Ten groups of four parallel cells form a 36 V battery, and this part carries 20 A from the ends of one group to the ends of the next. In mm from the lowest cell's axis (along/up), the first group's axes lie at 0/0, 11.5/19.9, 0/39.8 and 11.5/59.8 and the second group's 23 further along, with neighbouring groups at the same pitch on both sides; the holder's round lips, 9 across and 1.2 high, stand midway between the cells of each row, 6.6 below their axes, under a fibre sheet, and its frame ends at height 72, above which a 0.13 mm² sense wire is soldered. The cells have steel ends that must not get hot, with 10 mm plus buttons whose vents stay free; the case is dry, shocks reach 5 g, and 180,000 a year are needed.

Spot welding heats a cell only briefly, and thin nickel welds well to steel, so the plate is stamped from 0.2 mm nickel strip. Between the two groups the metal left beside the lip holes is (3 × 13.4 + 11.7) × 0.2 = 10 mm², which puts 20 A at 2 A/mm².

The outline follows the staggered rows and ends 9.5 mm beyond the outer axes. That leaves 4 mm along the row to the next plate. Holes of 9.6 mm clear the holder's lips, so the plate lies flat on the cells.

Over each cell is a slit 1 mm wide. The electrodes stand on either side of it, and the slit sends the weld current through the can instead of straight across the plate. Its 3 mm round ends reach beyond the plus button and let gas out of the cell's vent.

A tag 5 mm wide rises 4.7 mm above the holder's frame for the sense wire.

The model, in FreeCAD:

```python
"""Link plate."""

import math
import FreeCAD as App
import Part
from FreeCAD import Vector

SERIES, PARALLEL, PITCH = 10, 4, 23
ROW = PITCH * math.sin(math.radians(60))
CELLS = [(PITCH * (c + r % 2 / 2), ROW * r) for c in range(SERIES) for r in range(PARALLEL)]
LIPS = [(PITCH * (c + r % 2 / 2 - 0.5), ROW * (r - 1 / 3)) for c in range(SERIES + 1) for r in range(PARALLEL)]
NICKEL_T = 0.2
PLATE_RIM = 9.5
LIP_HOLE = 9.6
TAG_H = 17
SLIT_L, SLIT_W, SLIT_END = 11.5, 1, 3  # the weld current goes round the slit through the can; its ends leave the cell's vent free
TOP_ROW = (PARALLEL - 1) * ROW
CUT_H = NICKEL_T + 2  # the cutters stand out 1 mm on both sides


def outline(corners):
    """A polygon, rounded at the corners."""
    arcs = []
    for i, (u, v, radius) in enumerate(corners):
        corner = Vector(u, v, 0)
        before = Vector(*corners[i - 1][:2], 0) - corner
        after = Vector(*corners[(i + 1) % len(corners)][:2], 0) - corner
        half = before.getAngle(after) / 2
        before.normalize()
        after.normalize()
        inward = (before + after).normalize()
        reach = radius / math.tan(half)
        middle = corner + inward * (radius / math.sin(half) - radius)
        arcs.append((corner + before * reach, middle, corner + after * reach))
    edges = []
    for arc, following in zip(arcs, arcs[1:] + arcs[:1]):
        edges.append(Part.Arc(*arc).toShape())
        edges.append(Part.LineSegment(arc[2], following[0]).toShape())
    return Part.Face(Part.Wire(edges))


def plate_corners(groups, tag):
    """A zigzag band over that many groups of four cells, with a solder tag of that width on top."""
    rows = [(0, -PLATE_RIM), *CELLS[:PARALLEL], (PITCH / 2, TOP_ROW + PLATE_RIM)]
    middle, foot, top = groups * PITCH / 2, TOP_ROW + PLATE_RIM, TOP_ROW + TAG_H
    right = [(u + (groups - 1) * PITCH + PLATE_RIM, v, 2) for u, v in rows]
    left = [(u - PLATE_RIM, v, 2) for u, v in rows[::-1]]
    return [*right, (middle + tag / 2, foot, 1), (middle + tag / 2, top, 1), (middle - tag / 2, top, 1), (middle - tag / 2, foot, 1), *left]


LINK_PLATE = plate_corners(2, 5)


def weld_slit():
    slit = Part.makeBox(SLIT_L, SLIT_W, CUT_H, Vector(-SLIT_L / 2, -SLIT_W / 2, -1))
    ends = [Part.makeCylinder(SLIT_END / 2, CUT_H, Vector(x, 0, -1)) for x in (-SLIT_L / 2, SLIT_L / 2)]
    return slit.multiFuse(ends).removeSplitter()


opening = weld_slit()

plate = outline(LINK_PLATE).extrude(Vector(0, 0, NICKEL_T))
holes = [Part.makeCylinder(LIP_HOLE / 2, CUT_H, Vector(x, y, -1)) for x, y in LIPS]
holes += [opening.translated(Vector(x, y, 0)) for x, y in CELLS[: 2 * PARALLEL]]

result = plate.cut(holes).removeSplitter()
Part.show(result)
```
